Two parallel bars, 340 mm apart, carry the sliding drive of a plasticising screw.

- Datum: the rear face of an iron housing, on the bar's axis.
- Housing: a 36 mm bore, 38 mm deep, which holds the bar for good.
- Rear support: a plate 16 mm thick with a 25 mm bore, its front face 345 mm behind the datum. It is fitted last and must not be pushed off its seat by the bar.
- Slide: a bronze bush for a 40 mm shaft, 90 mm long. Its centre travels from 115 to 285 mm behind the datum.
- Load on each bar: 0.7 kN of weight, and 2.9 kN up or down from the screw's torque of up to 1,000 N m.
- Some oil mist. 3,000 bars a year.

The worst load is 0.7 + 2.9 = 3.6 kN near mid-span. Even with both ends taken as hinged, a 40 mm bar over 345 mm bends 3,600 x 345³ / (48 x 206,000 x 125,700) = 0.12 mm and sees 49 MPa. The pressed end holds it stiffer than that.

Hardened shaft steel, turned and chromed, gives the bush a lasting track. The front end is 36.04 mm for a press fit, 36 mm long in the 38 mm bore, so the 40 mm shoulder comes home on the housing's face and sets the position.

The rear end steps down to a 24.97 mm pilot, which slips into the support's bore. The 40 mm part stops 1 mm short of the support, so the bar never pushes against it. The pilot runs 2 mm past the plate's rear face.

The part in CadQuery (millimetres):

```python
"""Guide bar."""

import cadquery as cq

PLAY = 0.06  # running and sliding fits
PRESS = dict(bush=0.04)  # interference
HOUSING = dict(x=(-230, 70))
GUIDE_BAR = dict(d=40, end=-575, seat=36, deep=36, pilot=25)
TAIL_BAR = dict(t=16)

length = HOUSING["x"][0] - GUIDE_BAR["end"]

bar = (
    cq.Workplane("XY", origin=(0, 0, -GUIDE_BAR["deep"]))
    .circle((GUIDE_BAR["seat"] + PRESS["bush"]) / 2)
    .extrude(GUIDE_BAR["deep"])
    .faces(">Z").workplane()
    .circle(GUIDE_BAR["d"] / 2)
    .extrude(length - 1)
    .faces(">Z").workplane()
    .circle((GUIDE_BAR["pilot"] - PLAY / 2) / 2)
    .extrude(TAIL_BAR["t"] + 3)
    .faces("<Z or >Z").edges()
    .chamfer(2)
)

result = bar
```
